A clear dome protects the camera in an aircraft's nose, and this ring holds the dome and must come off by hand once one screw is out. Measured aft from the ring's front face, the dome is 1.8 mm polycarbonate of 42.5 mm outer radius, with its rim at 5 mm. Behind it a fixed collar offers a spigot of 40.7 mm radius, with three lugs 2.5 mm long that start at 23 mm, stand out to 41.8 mm radius and span 8°, centred at 90 (top), 205 and 335°. The collar's shoulder, 43 mm in radius, is at 29.5 mm. A 3 mm foam gasket on the spigot's end, at 20 mm, is to be squeezed to 2 mm. An M2.5 thread in the spigot at 25 mm, underneath, secures the ring. A camera mount 71 mm across turns inside. Air load is about 2 N; 100 are needed a year.

The collar's lugs suggest a bayonet: three entry slots, 10° wide, lead into tracks, and a 14° turn locks the ring. The lugs are unevenly spaced, so it enters one way only. The ring ends 0.3 mm short of the collar's shoulder. The lugs, not the shoulder, therefore set the gasket's squeeze, against a seat 18 mm from the front. One countersunk M2.5 screw stops the ring from turning back.

Undercut tracks inside a thin ring are simple in sintered PA12, built along the axis so that the dome's seat comes out round. That seat is 43.05 mm in radius, which leaves a line of glue round the rim.

The outside flares from 43 mm to 45.5 mm at the front to make room for the dome. The bore is 75 mm, so the turning camera mount has 2 mm all round. Over the tracks at least 1.15 mm of wall is left, and over the entry slots 1 mm at the ring's rear edge.

The model, in build123d:

```python
"""Bezel."""

import math
from build123d import *

SEAM = 0.3
LEAD_IN = 0.5
CLEAR = {1.6: 1.8, 2: 2.4, 2.5: 2.9, 3: 3.4}
SUNK_HEAD = 2.24                        # ISO 10642 head over thread
HULL_R = 43
DOME_R = 42.5
DOME_SET = 5
BEZEL_R, FLARE_END, BEZEL_END, BEZEL_BORE_R = 45.5, 17, 29.5, 37.5
SOCKET_R = 40.9
GASKET_Y = 18
BAYONET_ANGLES, BAYONET_Y, BAYONET_TURN, LOCK_SCREW_Y = (90, 205, 335), 23, 14, 25      # unevenly spaced, so that it enters one way only
Y = Vector(0, 1, 0)
Z = Vector(0, 0, 1)
FROM_BASE = (Align.CENTER, Align.CENTER, Align.MIN)
FROM_TOP = (Align.CENTER, Align.CENTER, Align.MAX)
CUT = Mode.SUBTRACT


def sin(angle):
    return math.sin(math.radians(angle))


def cos(angle):
    return math.cos(math.radians(angle))


def radial(angle):
    """The way out from the ring's axis, from +x toward +z."""
    return Vector(cos(angle), 0, sin(angle))


def boss(start, way, d, length, mode=Mode.ADD):
    """A round boss or, cut, a plain hole."""
    with Locations(Plane(start, z_dir=way)):
        Cylinder(d / 2, length, align=FROM_BASE, mode=mode)


def countersink(mouth, way, d, head, mode=Mode.ADD):
    """A 90 degree cone from the head's size at the mouth down to d, and room for the head above it."""
    with Locations(Plane(mouth, z_dir=way)):
        Cone(head / 2, d / 2, (head - d) / 2, align=FROM_BASE, mode=mode)
        Cylinder(head / 2, 1, align=FROM_TOP, mode=mode)


def turned(profile, axis=Axis.Y):
    """Revolves an outline of (radius, place along the axis)."""
    with BuildSketch(Plane.XY if axis == Axis.Y else Plane.XZ) as section:
        Polygon(*profile, align=None)
    revolve(section.sketch, axis)


def bayonet_arc(y, length, r, middle, arc, mode):
    """A piece of a ring on the bayonet's socket."""
    with BuildSketch(Plane((0, 0, 0), x_dir=radial(middle + arc / 2), z_dir=radial(middle + arc / 2).cross(Y))) as section:
        with Locations((SOCKET_R - 1, y)):
            Rectangle(r - SOCKET_R + 1, length, align=Align.MIN)
    revolve(section.sketch, Axis.Y, arc, mode=mode)


end = BEZEL_END - SEAM                                        # short of the collar's shoulder, so that the lugs turn in and set the gasket's squeeze
seat_r, seat_y, lock = DOME_R + 0.55, DOME_SET + 0.15, Vector(0, LOCK_SCREW_Y, -HULL_R)   # the seat leaves a line of glue round the dome's rim
with BuildPart() as bezel:
    turned([(seat_r, 0), (BEZEL_R, 0), (HULL_R + 0.5, FLARE_END), (HULL_R, end), (SOCKET_R + LEAD_IN, end), (SOCKET_R, end - LEAD_IN),
            (SOCKET_R, GASKET_Y), (BEZEL_BORE_R, GASKET_Y), (BEZEL_BORE_R, GASKET_Y - 1.2), (HULL_R - 0.6, GASKET_Y - 1.2), (HULL_R + 0.6, seat_y + 1.2),
            (BEZEL_BORE_R, seat_y + 1.2), (BEZEL_BORE_R, seat_y), (seat_r, seat_y)])
    fillet(bezel.edges().filter_by(GeomType.CIRCLE).sort_by(SortBy.RADIUS)[-1], 1.2)
    for angle in BAYONET_ANGLES:
        bayonet_arc(BAYONET_Y - 2 * SEAM, 2.5 + 2 * SEAM, SOCKET_R + 1.1, angle - BAYONET_TURN / 2, BAYONET_TURN + 9, CUT)
        bayonet_arc(BAYONET_Y, BEZEL_END, SOCKET_R + 1.1, angle - BAYONET_TURN, 10, CUT)
    boss(lock, Z, CLEAR[2.5], 4, CUT)
    countersink(lock, Z, CLEAR[2.5], SUNK_HEAD * 2.5, CUT)

result = bezel.part
```
